Each driven wheel of a warehouse shuttle hangs on a sprung arm. Design that arm, one part for left and right; 200 a year.

Datum: the wheel's axis on the reducer's mounting face, x toward the pivot, z toward the wheel.

- Reducer, behind z = 0: 64 mm pilot, four M4 on a 79 mm circle.
- Wheel: 160 mm diameter, inner face at z 17.5.
- Pivot at x 150: 20 mm pin, in two flanged bushes, 23 mm outside, 11 mm deep in their seats.
- Spring seat at x -106, z 15.9, standing 15 mm above the axis, M6. It pushes down with 234 N at rest and 371 N with the wheel 10 mm up.
- Fixed buffer, 14 mm, at x -62: must stop the arm at ±3.8°.
- Inductive floor switch, face at x -134.5, its middle 7 mm above the axis, sees the arm's end from 2.5 mm. It must lose it when the wheel has sunk 4 mm.

With the wheel fully up, the spring's 371 N becomes 371 x 256/150 = 633 N at the tyre, and the tyre runs beside the arm, not in line with it. The arm must resist that twist.

I mill it from 31.75 mm 6061-T6 plate. The full thickness stays at the pivot, where it puts the bushes' middles about 21 mm apart, and at the tail under the spring. Between x -86 and 122 it is thinned to 12.7 mm, which leaves 4.8 mm to the wheel. The twist there is about 19 N m, some 10 MPa.

Both seats are bored in one set-up, so wheel and pivot axes stay parallel. A curved slot 16 mm wide meets the buffer at each end of the swing. The tail ends at x -132 as the switch's target. With the wheel 4 mm down, that end has dropped 4 x 282/150 = 7.5 mm, which brings its upper edge about level with the switch's middle. Half the switch's face is then still covered, so it must be tried on the first arm whether it lets go there; the switch's slots set the gap. Both the tail's long edges are tapped M6, so the arm can be turned over for the other side.

The part in FreeCAD (millimetres):

```python
"""Swing arm. x toward the pivot, z outward; the origin is the wheel's axis on the reducer's face. Turned over, it serves the other side."""

import math
import FreeCAD as App
import Part
from FreeCAD import Vector

THICK = 12.7
PITCH = {3: 0.5, 4: 0.7, 5: 0.8, 6: 1, 8: 1.25}
CORE = {3: 2.5, 4: 3.3, 5: 4.2, 6: 5, 8: 6.8}
LEAD_IN = 0.5
Y = Vector(0, 1, 0)
Z = Vector(0, 0, 1)
REDUCER_PILOT = 64
REDUCER_PCD = 79
ARM_L, ARM_T, ARM_R, ARM_HUB_R, ARM_THIN, ARM_SWING = 150, 31.75, 50, 22, (-86, 122), 3.8
ARM_TAIL, ARM_TAIL_H, ARM_STOP, ARM_SLOT = 132, 15, 62, 16
BUSH = (23, 12, 30, 1)
SPRING_Y = 106
BUFFER = (14, 12)


def spot(point, way=Z):
    """A place at point whose z looks along way."""
    return App.Placement(Vector(*point), App.Rotation(Z, way)).toMatrix()


def circle(diameter):
    """Four points on a bolt circle."""
    return [(diameter / 2 * math.cos(math.radians(a)), diameter / 2 * math.sin(math.radians(a))) for a in range(0, 360, 90)]


BOTH = (-1, 1)


def turned(*profile):
    """A solid of revolution about z from its (radius, z) outline."""
    points = [Vector(r, 0, z) for r, z in profile]
    return Part.Face(Part.makePolygon(points + points[:1])).revolve(Vector(0, 0, 0), Z, 360)


def blind(d, depth):
    """What tap and drill take from a blind hole whose mouth is at z = 0."""
    r, floor = CORE[d] / 2, depth + 2 * PITCH[d]
    return turned((0, 0), (d / 2, 0), (d / 2, -depth), (r, -depth), (r, -floor), (0, -floor - 0.6 * r))


def lead_in(d):
    """The chamfer at the mouth of a seat of diameter d, at z = 0."""
    return turned((0, 0), (d / 2 + LEAD_IN, 0), (d / 2 - LEAD_IN, -2 * LEAD_IN), (0, -2 * LEAD_IN))


def both_faces(at, z0, z1):
    return [spot((*at, z0), -Z), spot((*at, z1), Z)]


def upright(shape):
    """The edges that run the arm's full height."""
    return [e for e in shape.Edges if e.BoundBox.ZLength > ARM_T - 0.1 and len(e.Vertexes) == 2]


tail, thin0, thin1 = ARM_TAIL_H, *ARM_THIN
side = [(-ARM_TAIL, tail), (thin0, tail), (thin0 + 12, ARM_R - 16), (0, ARM_R - 6), (ARM_L, ARM_HUB_R - 4)]
outline = [Vector(x, y, 0) for x, y in side[::-1] + [(x, -y) for x, y in side]]
arm = Part.Face(Part.makePolygon(outline + outline[:1])).extrude(Vector(0, 0, ARM_T))
arm = arm.fuse([
    Part.makeCylinder(ARM_R, ARM_T),
    Part.makeCylinder(ARM_HUB_R, ARM_T, Vector(ARM_L, 0, 0)),
]).removeSplitter()
arm = arm.makeFillet(9, [e for e in upright(arm) if abs(e.CenterOfMass.y) > 1 and e.CenterOfMass.x > 1 - ARM_TAIL])
# the tail's end is the floor switch's target
arm = arm.makeFillet(2, [e for e in upright(arm) if e.CenterOfMass.x < 1 - ARM_TAIL])

# room for the wheel
arm = arm.cut(Part.makeBox(thin1 - thin0, 2 * ARM_R + 2, ARM_T, Vector(thin0, -ARM_R - 1, THICK)))

# the slot whose ends meet the buffer
reach = ARM_L + ARM_STOP
swing = math.radians(ARM_SWING) - (ARM_SLOT - BUFFER[0]) / 2 / reach
inner, outer = reach - ARM_SLOT / 2, reach + ARM_SLOT / 2


def on_arc(radius, angle):
    """A point about the pivot, angle measured from the tail's direction."""
    return Vector(ARM_L - radius * math.cos(angle), -radius * math.sin(angle), 0)


def slot_end(s):
    """The middle of the slot's round end."""
    along = Vector(math.sin(s * swing), -math.cos(s * swing), 0)
    return on_arc(reach, s * swing) + along * (s * ARM_SLOT / 2)


slot = Part.Wire([
    Part.Arc(on_arc(outer, -swing), on_arc(outer, 0), on_arc(outer, swing)).toShape(),
    Part.Arc(on_arc(outer, swing), slot_end(1), on_arc(inner, swing)).toShape(),
    Part.Arc(on_arc(inner, swing), on_arc(inner, 0), on_arc(inner, -swing)).toShape(),
    Part.Arc(on_arc(inner, -swing), slot_end(-1), on_arc(outer, -swing)).toShape(),
])
arm = arm.cut(Part.Face(slot).extrude(Vector(0, 0, ARM_T)))
arm = arm.cut(Part.makeCylinder(REDUCER_PILOT / 2, ARM_T))
for x, y in circle(REDUCER_PCD):
    arm = arm.cut(Part.makeCylinder(4 / 2, ARM_T, Vector(x, y, 0)))
arm = arm.cut(Part.makeCylinder(BUSH[0] / 2, ARM_T, Vector(ARM_L, 0, 0)))

for place in both_faces((ARM_L, 0), 0, ARM_T):
    arm = arm.cut(lead_in(BUSH[0]).transformed(place))
arm = arm.cut(lead_in(REDUCER_PILOT).transformed(spot((0, 0, 0), -Z)))
for s in BOTH:
    arm = arm.cut(blind(6, 13).transformed(spot((-SPRING_Y, s * tail, ARM_T / 2), Y * s)))

result = arm
Part.show(result)
```
